- Closes the motor room in a welding robot's forearm against spatter, from below and from the front, and guides the torch hose.
- Datum: point on the forearm's axis where the hose's guide enters; "ahead" is toward the wrist.
- Opening: between cheeks 128 mm apart, closed by a half round 24 mm behind the datum.
- Motors above, lying across, bodies 66 mm: axes 25 ahead and 60 up, 96 ahead and 57 up. Each slides 3 mm either way to tension its belt, on a line that falls 12° toward the wrist.
- Hood over the motors: lower front edge 127 ahead and 88 up.
- Threads M4 in lugs, 54 mm to each side: 28 ahead and 22 down, 85 ahead and 3.5 up. Screws go in from below.
- Hose guide: 32 mm across. It stands still while this part turns ±165° round it.
- Hose: 18 mm, hot, sliding ahead of the guide as the wrist bends.
- 400 a year.

The shape is a curved shell that wraps under two motors, with a channel for the hose. Bent sheet would need several joined pieces. A one-cavity mould makes it in one shot, and 400 a year can carry that tool but no larger one.

PBT with 30 % glass stays stiff beside the hot hose. The wall is nominally 2.5 mm. The outline keeps about 0.8 mm from the cheeks at its lower edge and tapers away above; at the half round the gap is 1.8 mm.

The front motor has too little room. In mid-slide its body clears the shell by 1 mm. Toward the wrist the motor falls 12° and the shell rises 6°, so the full 3 mm of slide takes 0.93 mm of that. The 0.07 mm left is less than a moulding of this size can hold, and the motor may rub. The top of the shell must come down 1 mm, with SPOON_R at 63 and LINER_UNDER at 37.5; screws and eye then stay where they are.

The guide passes through a 32.8 mm eye, 0.4 mm clear at the sides. The eye leans 6° to the guide, which leaves 0.2 mm at the top of its rear edge. A slide in the mould forms it. From there the hose lies in a gutter of 19 mm radius, open below. At the front the shell turns up in a flare of 30 mm radius, so the hose bends over a curve and not an edge. The four screws sit in pockets reached from below.

The part in build123d (millimetres):

```python
"""Scoop liner. It closes the motors' room against spatter.

The origin lies 106.8 mm ahead of the brief's datum and 42.5 mm below it. +Y points away from the wrist and +Z up, leaning 6 degrees back.
"""

import math
from collections import namedtuple
from functools import cache
from build123d import *

PX, NX, PY, NY, PZ, NZ = (Vector(v) for v in ((1, 0, 0), (-1, 0, 0), (0, 1, 0), (0, -1, 0), (0, 0, 1), (0, 0, -1)))
CUT = Mode.SUBTRACT
FOREARM_LENGTH = 620
DRAFT = 1.5
PITCH = {3: 0.5, 4: 0.7, 5: 0.8, 6: 1, 8: 1.25, 10: 1.5, 12: 1.75, 16: 2, 25: 1.5, 32: 1.5}
CLEAR = {3: 3.4, 4: 4.5, 5: 5.5, 6: 6.6, 8: 9, 10: 11, 16: 17.5}
SCOOP_END = -287
FORK_IN = 64
WRIST = Vector(0, -FOREARM_LENGTH, 0)
CASE_SLOPE = 12
MOTOR_6_AT = (220, 12)
LINER_WALL, LINER_GAP, LINER_HIGH = 2.5, 0.6, 136
LINER_UNDER, LINER_BEFORE = 36.5, 40  # the shell's underside and its front, from the axis of the motor nearer the wrist
SPOON_R, SPOON_LONG, SPOON_FLARE, SPOON_TILT, BRIM_HIGH, BRIM_TILT = 64, 123, 30, 6, 21, 6
GUTTER_R, GUTTER_END, MOUTH_D = 19, -311, 32  # the torch hose comes out in a gutter
LINER_SCREWS = [Vector(side * 54, y, z) for side in (-1, 1) for y, z in ((76, 29), (17, 48))]


def sind(a):
    return math.sin(math.radians(a))


def cosd(a):
    return math.cos(math.radians(a))


def tand(a):
    return math.tan(math.radians(a))


def plane(point, way):
    """The plane at point that faces way; its x is up, or +X if it faces up or down."""
    return Plane(origin=point, x_dir=PX if abs(way.Z) > 0.9 else PZ, z_dir=way)


def outline(corners):
    """A sketch through corners (u, v) or (u, v, radius)."""
    clockwise = sum(a[0] * b[1] - a[1] * b[0] for a, b in zip(corners, [*corners[1:], corners[0]])) < 0
    with BuildSketch() as sketch:
        with BuildLine():
            Polyline([c[:2] for c in corners[::-1 if clockwise else 1]], close=True)
        make_face()
        for corner in corners:
            if len(corner) > 2:
                fillet(sketch.vertices().sort_by_distance(corner[:2])[0], corner[2])
    return sketch.sketch


def oblong(u0, u1, v0, v1, r=None):
    return outline([(u, v, r) if r else (u, v) for u, v in ((u0, v0), (u1, v0), (u1, v1), (u0, v1))])


def turn(section, on=Plane.XY, mode=Mode.ADD):
    """Revolves the half section (radius, height[, fillet]) about the plane's normal."""
    revolve(on.location * (Plane.XZ * outline(section)), Axis(on.origin, on.z_dir), mode=mode)


def pad(sketch, on, length, draft=0, edge=0, mode=Mode.ADD):
    """Extrudes a sketch from a plane, with draft and a rounded far edge."""
    with BuildPart() as block:
        extrude(sketch, abs(length), dir=PZ, taper=draft)
        if edge:
            fillet(block.faces().sort_by(Axis.Z)[-1].edges(), edge)
    add(on.location * (block.part if length > 0 else block.part.mirror(Plane.XY)), mode=mode)


def rod(d, start, end, on=Plane.XY, mode=Mode.ADD):
    add(Solid.make_cylinder(d / 2, end - start, on.offset(start)), mode=mode)


def tube(bore, d, start, end, on=Plane.XY, mode=Mode.ADD):
    turn([(bore / 2, start), (d / 2, start), (d / 2, end), (bore / 2, end)], on, mode)


Facing = namedtuple("Facing", "way at d inner over", defaults=(0, 6))
Bore = namedtuple("Bore", "way at d depth rough lead over", defaults=(0, 0, 0))
Holes = namedtuple("Holes", "way points d depth kind sink sink_d over", defaults=("drill", 0, 0, 0))
BackFace = namedtuple("BackFace", "way at d depth through")
SideFace = namedtuple("SideFace", "way at out long depth over", defaults=(6,))


def core_d(h):
    """The drill that goes before a tap or a reamer."""
    if h.kind == "ream":
        return round(h.d, 1) - (0.2 if h.d < 13 else 0.25)
    return h.d - (PITCH[h.d] if h.kind == "tap" else 0)


def hole_section(h):
    """Half section of a drilled, reamed, tapped or flat-bottomed hole with its counterbore and the drill's point."""
    r = core_d(h) / 2
    end = h.depth + (3 * PITCH[h.d] if h.kind == "tap" else 1.5 if h.kind == "ream" else 0)
    mouth = [(h.sink_d / 2, h.over), (h.sink_d / 2, -h.sink), (h.d / 2, -h.sink)] if h.sink_d else [(h.d / 2, h.over)]
    step = [(h.d / 2, -h.depth), (r, -h.depth)] if end > h.depth else []
    return [(0, h.over), *mouth, *step, (r, -end), (0, -end - r * tand(31 if h.kind == "jig" else 20) * (r < 12.5 and h.kind != "flat"))]


def cutter(section, on):
    wire = Wire.make_polygon([(r, 0, z) for r, z in section])
    return on.location * Solid.revolve(Face(wire), 360, Axis.Z)


def machine(*features):
    """Cuts machined features from the part that is being built."""
    for f in features:
        if isinstance(f, Holes):
            add([cutter(hole_section(f), plane(p, f.way)) for p in f.points], mode=CUT)
        elif isinstance(f, Facing):
            tube(f.inner, f.d, 0, f.over, plane(f.at, f.way), CUT)
        elif isinstance(f, BackFace):
            rod(f.d, -f.depth, 0, plane(f.at, f.way), CUT)
        elif isinstance(f, SideFace):
            pad(oblong(0, f.over, -f.long / 2, f.long / 2), Plane(origin=f.at, x_dir=f.out, z_dir=f.way), -f.depth, mode=CUT)
        elif isinstance(f, Bore):
            r = f.d / 2
            mouth = [(r + f.lead, f.over + 0.1), (r + f.lead, 0), (r, -f.lead)] if f.lead else [(r, f.over + 0.1)]
            add(cutter([(0, f.over + 0.1), *mouth, (r, -f.depth), (0, -f.depth)], plane(f.at, f.way)), mode=CUT)
        else:
            on = Plane(origin=f.at, x_dir=f.along, z_dir=f.way).offset(-f.depth)
            pad(oblong(-f.long / 2, f.long / 2, -f.wide / 2, f.wide / 2, f.r), on, f.depth + f.over, mode=CUT)


CASE_WAY = Vector(0, cosd(CASE_SLOPE), sind(CASE_SLOPE))
CASE_PLANE = Plane(origin=WRIST, x_dir=CASE_WAY, z_dir=PX)
LINER_RISE = Vector(0, sind(SPOON_TILT), cosd(SPOON_TILT))
LINER = Plane(origin=CASE_PLANE.from_local_coords(MOTOR_6_AT) - LINER_RISE * (SPOON_R + LINER_UNDER), x_dir=PX, z_dir=LINER_RISE)  # its y is the axis of the liner's spoon


def belt_outline(r0, r1, long):
    """Two circles, long apart, and their tangents."""
    a = math.degrees(math.acos((r0 - r1) / long))
    near, far = Vector(r0 * cosd(a), r0 * sind(a)), Vector(long + r1 * cosd(a), r1 * sind(a))
    with BuildSketch() as sketch:
        with BuildLine():
            ThreePointArc(near, (-r0, 0), (near.X, -near.Y))
            Line((near.X, -near.Y), (far.X, -far.Y))
            ThreePointArc((far.X, -far.Y), (long + r1, 0), far)
            Line(far, near)
        make_face()
    return sketch.sketch


def scoop_outline(inset):
    half, end = FORK_IN - inset, SCOOP_END - inset
    return outline([(-half, -720), (half, -720), (half, end, half - 2), (-half, end, half - 2)])


BRIM = Plane(origin=PZ * BRIM_HIGH, x_dir=PX, z_dir=(0, sind(BRIM_TILT), cosd(BRIM_TILT)))
GUTTER = Plane(LINER.location.inverse() * plane(PY * GUTTER_END, NY).location)


@cache
def liner_hollow(grow=0):
    """What lies under the liner: a spoon that flares toward the wrist, its brim, the hose's gutter and the screws' pockets."""
    r, flare, front = SPOON_R + grow, SPOON_FLARE - grow, grow - LINER_BEFORE
    with BuildPart() as hollow:
        with BuildSketch(Plane.YZ):
            with BuildLine():
                end = Bezier((SPOON_LONG + grow, 0), (SPOON_LONG + grow, -r), (0, -r), weights=[1, cosd(45), 1])
                barrel = Line(end @ 1, (front + flare, -r))
                mouth = JernArc(barrel @ 1, barrel % 1, flare, 90 - DRAFT)
                wall = Line(mouth @ 1, mouth @ 1 + (mouth % 1) * 140)
                Polyline(wall @ 1, (-100, (wall @ 1).Y), (-100, 0), end @ 0)
            make_face()
        revolve(axis=Axis.Y)
        pad(oblong(-140, 140, -90, 190), BRIM.offset(grow), -90)
        pad(belt_outline(GUTTER_R + grow, GUTTER_R + grow + 2, 44).rotate(Axis.Z, 180), GUTTER.offset(-grow), 100)
        for point in LINER_SCREWS:
            turn([(0, grow), (4.3 + grow, grow), (5.3 + grow, -45), (0, -45)], plane(point + NZ * LINER_WALL, PZ))
    return hollow.part


LINER_HOLES = Holes(NZ, [p + NZ * LINER_WALL for p in LINER_SCREWS], CLEAR[4], LINER_WALL, "flat")
LINER_EYE = Holes(NY, [GUTTER.origin], MOUTH_D + 0.8, 6, "flat", over=3)  # it carries the guide tube's mouth

outer, inner = liner_hollow(LINER_WALL), liner_hollow()
with BuildPart() as liner:
    add(outer)
    add(inner, mode=CUT)
    pad(scoop_outline(LINER_GAP), Plane(origin=NY * (LINER.origin.Y + 1.2)), LINER_HIGH, 0.6, mode=Mode.INTERSECT)
    machine(LINER_HOLES, LINER_EYE)

result = liner.part
```
